The rotor of a hand-turned feedthrough takes torque from two knobs and pushes a tilted shoe round. Datum: lower face of its lower bearing.

- Bearings: 25 x 32 x 4 at 0 to 4; 20 x 27 x 4 at 36.3 to 40.3. Cover bore 32 between them, opening 25.2 above.
- Shoe: round, 16.97 across, on an axis tilted 20 degrees that crosses the main one at 11.9. It sits 17.0 to 23.6 along that axis and needs 0.5 mm of freedom across it. A spring, 15.4 across, stands on it and needs a flat roof at 24.2.
- A bellows, 19 across at the foot, wobbles inside and sweeps a 12.8 radius up to 26.3.
- Knobs: 8 mm bores from 41.7 to 60.1; M4 set screws at 45.4 and 54.6, on one side.
- A 2.5 mm lock tip presses radially at 17.3, at any angle, with 330 N.
- Torque 0.4 N m. The rotor is lowered over shoe and spring. 500 a year.

Everything but the slot and the stem's flat is round, so I turn it from 303, which cuts freely, and mill the slot on an angle plate at 20 degrees. The slot is 17 mm wide and open to one side, for the cutter and for the eye when the rotor goes over the shoe. It runs 9.5 mm past the tilted axis, which leaves the shoe 1 mm of freedom.

The cutter leaves 3.5 mm corners, which would foul the spring, so an 18.8 mm notch clears them at the roof.

A 27.2 mm bell gives the bellows 0.8 mm of room and leaves a band 1.8 mm thick. The band is 30.8 mm across, 0.6 mm clear of the cover. The slot's window starts about 1 mm above the lock tip, so the tip always finds whole metal.

Both bearing seats are 0.01 mm over, for a press, with low shoulders that touch only the inner rings. The stem is 7.97 mm, with one flat for both set screws.

CAD program (CadQuery, mm):

```python
"""Driver."""

from math import cos, radians, sin, tan
import cadquery as cq

PLAY = 0.03  # a slip fit's clearance, off the shaft
GRIP = 0.01  # a pressed bearing ring's interference, against creep; shoulders hold it in place
BREAK = 0.2  # broken edges
MAIN_BORE = 25
MAIN_W = 4
TOP_BORE = 20
TOP_W = 4
FLANGE_T = 7.5
RECESS_DEPTH = 1.2
NOSE_L = FLANGE_T - RECESS_DEPTH
NECK_L = 21
SHOULDER_T = 3.8
SPIGOT_L = 10.2
DISH_DEPTH = 0.5
SHOULDER_TOP = NOSE_L + NECK_L + SHOULDER_T
HOUSING_L = SHOULDER_TOP + SPIGOT_L
TILT = 20
BELLOWS_L = 22
BASE_RIM = 0.6
BASE_L = 2.1
CUFF_L = 5.9
BEND_R = BELLOWS_L / radians(TILT)
BASE_AT = HOUSING_L - DISH_DEPTH - BASE_RIM
BASE_Z = RECESS_DEPTH + BASE_AT
BELLOWS_Z = BASE_Z + BASE_L
CAP_S = BEND_R * tan(radians(TILT / 2))
PIVOT_Z = BELLOWS_Z + CAP_S
ORBIT_S = CAP_S + CUFF_L
SLOT_W = 17
SPRING_SEAT = 5.1
SPRING_ROOM = 2.1
SPRING_S = ORBIT_S + SPRING_SEAT
DRIVER_FLOAT = 0.2  # a push on the dial ends on the housing after this, and spares the small bearings
BAND_D, BAND_L, ABUT_L, MAIN_ABUT_D, TOP_ABUT_D = 30.8, 31.1, 0.6, 26.8, 21.8
MOUTH_D, MOUTH_L, BELL_D, BELL_DEPTH = 23, 6.5, 27.2, 27
SLOT_S, SLOT_DEPTH, SLOT_CORNER = 12.5, 9.5, 3.5  # depths count from the tilted axis
NOTCH_L, NOTCH_W, NOTCH_DEPTH = 18.8, 4, 6.5  # clears the slot's corners for the spring
HUB_D, STEM_D, STEM_L, FLAT_R, FLAT_L = 11, 8, 17, 3.3, 16
DRIVER_Z = RECESS_DEPTH + HOUSING_L + DRIVER_FLOAT
TOP_AT = MAIN_W + BAND_L + 2 * ABUT_L
ROOF_S = SPRING_S + SPRING_ROOM
COVER_Z = RECESS_DEPTH + SHOULDER_TOP
COVER_ROOF = 1
LEDGE = DRIVER_Z + TOP_AT - COVER_Z
COVER_L = LEDGE + TOP_W + COVER_ROOF
DIAL_Z = 70.3
SKIRT_DEPTH = COVER_Z + COVER_L + 0.4 - DIAL_Z
STEM_AT = DIAL_Z + SKIRT_DEPTH - DRIVER_Z
DRIVER_L = STEM_AT + STEM_L

driver = (
    cq.Workplane("XY")
    .circle((MAIN_BORE + GRIP) / 2).extrude(MAIN_W)
    .faces("<Z").edges().chamfer(BREAK)
    .faces(">Z").workplane().circle(MAIN_ABUT_D / 2).extrude(ABUT_L)
    .faces(">Z").workplane().circle(BAND_D / 2).extrude(BAND_L)
    .faces(">Z").workplane().circle(TOP_ABUT_D / 2).extrude(ABUT_L)
    .faces(">Z").workplane().circle((TOP_BORE + GRIP) / 2).extrude(TOP_W)
    .faces(">Z").edges().chamfer(BREAK)
    .faces(">Z").workplane().circle(HUB_D / 2).extrude(STEM_AT - TOP_AT - TOP_W)
    .faces(">Z").workplane().circle((STEM_D - PLAY) / 2).extrude(STEM_L)
    .faces(">Z").edges().chamfer(BREAK)
)

# room for the bellows
room = (
    cq.Workplane("XY")
    .circle(MOUTH_D / 2).extrude(MOUTH_L)
    .faces(">Z").workplane().circle(BELL_D / 2).extrude(BELL_DEPTH - MOUTH_L)
)

tilt_sin, tilt_cos = sin(radians(TILT)), cos(radians(TILT))
side = cq.Plane(  # x runs from the slot's roof down the tilted axis
    origin=(ROOF_S * tilt_sin, 0, PIVOT_Z - DRIVER_Z + ROOF_S * tilt_cos),
    xDir=(-tilt_sin, 0, -tilt_cos),
    normal=(tilt_cos, 0, -tilt_sin),
)
slot = (
    cq.Workplane(side)
    .workplane(offset=-SLOT_DEPTH)
    .center((ROOF_S - SLOT_S) / 2, 0)
    .placeSketch(cq.Sketch().rect(ROOF_S - SLOT_S, SLOT_W).vertices().fillet(SLOT_CORNER))
    .extrude(BAND_D)
)
notch = (
    cq.Workplane(side)
    .workplane(offset=-NOTCH_DEPTH)
    .center(NOTCH_W / 2, 0)
    .slot2D(NOTCH_L, NOTCH_W, 90)
    .extrude(BAND_D)
)

# flat for the set screws
flat = cq.Workplane("XY", origin=(0, FLAT_R, DRIVER_L - FLAT_L)).box(
    STEM_D, STEM_D, FLAT_L, centered=(True, False, False)
)

result = driver.cut(room).cut(slot).cut(notch).cut(flat)
```
